This pinion and its shaft form the core of the second compound gear in a small servo. With z 0 at the gear deck, it turns in two 2.0 mm bores: a zinc one from z 1.4 to 2.88, above a motor pinion that ends at z 1.05, and a brass one from z 7.8 to 9.5. A steel wheel's hub, bored 3.0 mm from z 3 to 5, has to turn with it, and it drives a 40-tooth wheel of module 0.3, 25° and -0.55 profile shift, 7.5 mm away at z 5.35 to 7.55, which is lowered into mesh from above. It carries 0.167 N m in stall, and its play reaches the servo's arm. Grease is the only lubricant; 20,000 pieces a year.

Ten teeth follow from the centres (2 x 7.5 / 0.3 - 40), with a shift of +0.55. Their root is 2.58 mm across. Bored for a 2 mm pin, it would keep a wall of 0.29 mm under teeth that push with 123 N, so I make it solid, with its own journals.

Both journals are ground to 1.99 mm, for 0.01 mm of play. The lower shoulder is at z 2.9, 0.02 mm above the zinc; the upper is at 7.7, 0.1 mm below the brass, which leaves room for the moulded cover's scatter. The lower end stops at z 1.5, clear of the motor pinion.

The hob runs through the hub's seat. The tooth stubs there are ground to 3.016 mm and bite into the 3.0 mm bore, and the full teeth at z 5 stop the hub. Torsion at the root is 16 x 167 / (π x 2.58³) = 50 MPa, easy for case-hardened 16MnCr5. The upper tooth ends have a 0.2 mm chamfer, so that the driven wheel slides in from above.

The part in CadQuery (millimetres):

```python
"""Second pinion. Solid, and cut on its own shaft. The stubs of its teeth grip the second gear's hub."""

import math
import cadquery as cq

LEAD_IN = 0.3
MESHES = [(0.3, 20, 7.2, 0.04, (7, 0.6, 2.95), (41, -0.6, 12.54)),
          (0.3, 20, 7.5, 0.04, (10, 0.75, 3.95), (40, -0.75, 12.15)),
          (0.3, 25, 7.5, 0.03, (10, 0.55, 3.84), (40, -0.55, 12.27)),
          (0.5, 25, 9.2, 0.02, (12, 0.3, 7.3), (26, -0.85, 12.9))]
HOB_DEPTH, HOB_TIP_R = 1.25, 0.38  # in modules
PINIONS = [(module, angle, *pinion, 0) for module, angle, _, _, pinion, _ in MESHES]  # module, angle, teeth, shift, tip, thinning
COVER_PLAY = 0.1
EDGE = 0.1
TOOTH_LEAD_IN = 0.2
BORE = 2
PIN_PLAY = 0.01
PIN_D = BORE - PIN_PLAY
SEAT_PRESS = 0.016
SEAT_Z, BUSH_TOP = 7.8, 9.5  # the top cover's bosses, and the ends of the bushes in them
PIN_TOP = BUSH_TOP - COVER_PLAY
SEAT_D = 3
NECK_TOP = 5
JOURNAL_Z, SECOND_Z, SECOND_TOP = 1.5, 2.9, SEAT_Z - COVER_PLAY  # the second pinion's lower end and its two shoulders


def polar(r, angle):
    return r * math.cos(angle), r * math.sin(angle)


def tooth_gap(gear, z):
    """What a hob takes out of the blank between two teeth, at the height z: involute flanks, and the fillets that its rounded tips leave. The gap is on +x."""
    module, angle, teeth, shift, tip_d, thinning = gear
    alpha = math.radians(angle)
    pitch, gap = module * teeth / 2, module * (math.pi / 2 - 2 * shift * math.tan(alpha)) + thinning
    base, depth = pitch * math.cos(alpha), (HOB_DEPTH - shift) * module
    hob_tip = gap / 2 - depth * math.tan(alpha)  # half its width
    corner = math.cos(alpha) / (1 - math.sin(alpha))
    round_r = min(HOB_TIP_R * module, hob_tip * corner)

    def fillet_point(slope):
        lead = (depth - round_r) / math.tan(slope)
        across, out = lead + round_r * math.cos(slope), pitch - depth + round_r * (1 - math.sin(slope))
        return math.hypot(across, out), (hob_tip - round_r / corner - lead) / pitch + math.atan2(across, out)

    def flank_point(roll):
        return base * math.hypot(1, roll), gap / (2 * pitch) - math.tan(alpha) + alpha + roll - math.atan(roll)

    root = [(pitch - depth, 0), fillet_point(math.pi / 4), fillet_point(alpha)]
    first, last = (math.sqrt((r / base) ** 2 - 1) for r in (root[-1][0], tip_d / 2 + 0.02))
    flank = [root[-1]] + [flank_point(first + (last - first) * k / 6) for k in range(1, 7)]
    (root_low, root_high), (flank_low, flank_high) = (
        [[polar(r, side * angle) for r, angle in points] for side in (-1, 1)] for points in (root, flank))
    return (cq.Workplane("XY", origin=(0, 0, z))
            .moveTo(*root_high[0])
            .threePointArc(root_high[1], root_high[2])
            .spline(flank_high[1:], includeCurrent=True)
            .threePointArc((flank[-1][0], 0), flank_low[-1])
            .spline(flank_low[-2::-1], includeCurrent=True)
            .threePointArc(root_low[1], root_low[0])
            .close())


_, _, teeth, _, tip_d, _ = PINIONS[2]
r, seat, tip, end = PIN_D / 2, (SEAT_D + SEAT_PRESS) / 2, tip_d / 2, 2 * EDGE
gear = (cq.Workplane("XZ")
        .polyline([(0, JOURNAL_Z), (r - end, JOURNAL_Z), (r, JOURNAL_Z + end), (r, SECOND_Z), (seat - EDGE, SECOND_Z), (seat, SECOND_Z + EDGE), (seat, NECK_TOP),
                   (tip, NECK_TOP), (tip, SECOND_TOP - TOOTH_LEAD_IN), (tip - TOOTH_LEAD_IN, SECOND_TOP), (r, SECOND_TOP),
                   (r, PIN_TOP - LEAD_IN), (r - LEAD_IN, PIN_TOP), (0, PIN_TOP)])
        .close()
        .revolve(360, (0, 0, 0), (0, 1, 0)))

# a tooth stays on +x
gap = tooth_gap(PINIONS[2], SECOND_Z).extrude(SECOND_TOP - SECOND_Z)
for k in range(teeth):
    gear = gear.cut(gap.rotate((0, 0, 0), (0, 0, 1), (k + 0.5) * 360 / teeth))

result = gear
```
